Every arm of a six-rotor sprayer folds at its root, and this part is the moving half of that joint. 18,000 a year.

Datum: hinge station on the tube's axis; x outward along the arm, y toward the pivot, z along the pivot, in mm.

- Carbon arm tube, 30 outside, starts at x = 0.5 and stays in this part for good. A 3 mm cross pin enters it at x = 38 from the +y side.
- M6 pivot at (0, 23), between faces 36 apart on the four side arms. The nose and tail arms' forks are drafted: 35.8 apart at the pivot, 35.4 at y = 6.
- The fixed stub fills the y < 0 side round the tube, out to x = 50.
- A hand nut closes over both halves from x = 16 to 60: 40 mm thread, 5 mm pitch, from x = 13 to 30, then a cone from radius 18.25 at x = 39 to 17.6 at x = 50.
- The rotor lifts 118 N, up to 518 out. The side arms' pivots stand upright; on the nose and tail arms the pivot lies level under the tube, and the rotor is 388 out.
- Mud, spray, hand folding daily.

The nut has to see one continuous thread and cone, so this part is the missing half of a barrel, with a knuckle for the pivot. It is moulded in PA6-GF30. The mould parts through the tube's axis, so the half thread needs no unscrewing.

Locked, the nut holds the tube in the stub, and the stub carries the side arms' 118 N x 518 mm = 61 N m; there the pivot only guides. On the nose and tail arms the lift works across the seam, and the pivot shares the 118 N x 388 mm = 46 N m with the stub, about 35 mm away: a pull of up to 1.3 kN. The knuckle's neck, 4.4 mm thick and 35.2 wide, then bends at up to 1.3 kN x 7 mm / 114 mm3 = 80 MPa, against some 110 for damp PA6-GF30, so it must not be thinned. The thread is 1.6 mm deep and leaves 3.3 mm of wall over the tube. The seam stands 0.1 mm back from the middle, so that the cone can squeeze both halves onto the tube.

Past the stub's tip, from x = 51 to 60, the half barrel becomes a full ring. It holds the tube when the nut is off, and gives the adhesive a closed sleeve.

The knuckle is 35.2 mm wide, 0.4 mm clear a side on the side arms. In the nose and tail forks it has 0.3 mm a side at the pivot, and 0.1 mm at its foot at y = 6. At 35.5 mm it would have only 0.15 mm a side at the pivot there, and its foot would overlap the cheeks by 0.03 mm a side. Its hole is cored small and drilled to 6.2 mm, because mould draft would leave the pivot loose at its ends.

CAD program (CadQuery, mm):

```python
"""Hinge end."""

from math import radians, tan
import cadquery as cq

DRAFT = 0.6
FIT = 0.1
LEAD_IN = 0.5
M6_CLEAR = 6.2
TUBE_D = 30
TUBE_START = 0.5
PIVOT, KNUCKLE_R, JOINT_HALF = 23, 7, 18
THREAD_D, THREAD_PITCH, THREAD = 40, 5, (13, 30)  # half of it on the stub, half on the hinge end
THREAD_DEEP = 1.6
THREAD_FLAT = 1.7
CONE = [(18.25, 39), (17.6, 50)]  # each further quarter turn of the nut closes it by 0.15
COLLAR_END = 60
TUBE_PIN, COLLAR_GUSSET = 38, (9, 5)


def slope(angle):
    return tan(radians(angle))


def thread_turn(foot, tip, pitch, flat, flank):
    """One right-handed turn about z, from radius foot to a flat at radius tip."""
    half = flat / 2 + abs(foot - tip) * slope(flank)
    helix = cq.Workplane(obj=cq.Wire.makeHelix(pitch, pitch, foot))
    return (
        cq.Workplane("XZ")
        .polyline([(foot, -half), (foot, half), (tip, flat / 2), (tip, -flat / 2)])
        .close()
        .sweep(helix, isFrenet=True)
        .rotate((0, 0, 0), (0, 0, 1), 20)
    )


def lock_barrel():
    """Thread and cone that the stub and the hinge end make up between them."""
    crest, root, bore = THREAD_D / 2, JOINT_HALF - 0.3, TUBE_D / 2 + 0.05
    barrel = (
        cq.Workplane("XZ")
        .polyline([(bore, 0), (root, 0), (root, THREAD[0] - 1.5), (crest, THREAD[0]), (crest, THREAD[1]),
                   (CONE[0][0], THREAD[1] + 2), *CONE, (CONE[1][0] - 0.2, COLLAR_END),
                   (bore + LEAD_IN, COLLAR_END), (bore, COLLAR_END - LEAD_IN)])
        .close()
        .revolve(360, (0, 0, 0), (0, 1, 0))
    )
    groove = thread_turn(crest + 0.3, crest - THREAD_DEEP, THREAD_PITCH, THREAD_FLAT, 30)
    for turn in range(5):
        barrel = barrel.cut(groove.translate((0, 0, THREAD[0] - 4 + turn * THREAD_PITCH)))
    return cq.Workplane(obj=barrel.val().moved(cq.Location(cq.Plane.named("YZ"))))


def trough_side(start, tip, seam):
    """The stub's side of the barrel's seam; its cut corner leaves the hinge end a gusset at its collar."""
    return [(start, seam), (tip - COLLAR_GUSSET[0], seam), (tip, seam - COLLAR_GUSSET[1]), (tip, -30), (start, -30)]


half, tip = JOINT_HALF - 0.4, CONE[1][1]  # the knuckle's foot clears the drafted cheeks of the nose and tail forks

# Knuckle: a drafted head on a leg, with a gusset in the middle
head = (
    cq.Workplane("XY")
    .polyline([(-KNUCKLE_R, PIVOT + KNUCKLE_R), (-KNUCKLE_R, PIVOT), (-6, PIVOT - 3.4), (-3.4, PIVOT - 6),
               (3.2, PIVOT - 7.2), (4.6, PIVOT - 6.5), (KNUCKLE_R, PIVOT - 2), (KNUCKLE_R, PIVOT + 3),
               (3, PIVOT + KNUCKLE_R)])
    .close()
    .extrude(half, both=True, taper=DRAFT)
)
leg = (
    cq.Workplane("XY")
    .polyline([(1, 6), (5.4, 6), (5.4, PIVOT), (1, PIVOT)])
    .close()
    .extrude(half, both=True, taper=DRAFT)
)
gusset = (
    cq.Workplane("XY")
    .polyline([(3, 14), (11, 14), (11, 19), (5, PIVOT + 3), (3, PIVOT + 3)])
    .close()
    .extrude(2, both=True, taper=1)
)
tube_room = cq.Workplane("YZ").circle((TUBE_D + 1) / 2).extrude(12)
knuckle = head.union(leg).union(gusset).cut(tube_room)

# Barrel, less the stub's side of it
stub_side = cq.Workplane("XY").polyline(trough_side(-1, tip + 1, FIT)).close().extrude(30, both=True)

# The tube's way in past the gussets at the collar
top, bottom = [(TUBE_D + FIT) / 2 - y * slope(DRAFT) for y in (FIT, -10)]
tube_way = (
    cq.Workplane("YZ")
    .polyline([(FIT, top), (-10, bottom), (-10, -bottom), (FIT, -top)])
    .close()
    .extrude(tip + 1)
)

# The barrel's end face leans back to both sides of the parting plane
lean = TUBE_START + 20 * slope(DRAFT)
end_face = (
    cq.Workplane("XZ")
    .polyline([(-1, -20), (lean, -20), (TUBE_START, 0), (lean, 20), (-1, 20)])
    .close()
    .extrude(30, both=True)
)

tube_pin = cq.Workplane("XZ", origin=(TUBE_PIN, 0, 0)).circle((3 + FIT) / 2).extrude(-20)
pivot = cq.Workplane("XY", origin=(0, PIVOT, 0)).circle(M6_CLEAR / 2).extrude(JOINT_HALF, both=True)

hinge = (
    lock_barrel()
    .cut(stub_side)
    .cut(tube_way)
    .cut(end_face)
    .union(knuckle)
    .cut(tube_pin)
    .cut(pivot)
)

result = hinge
```
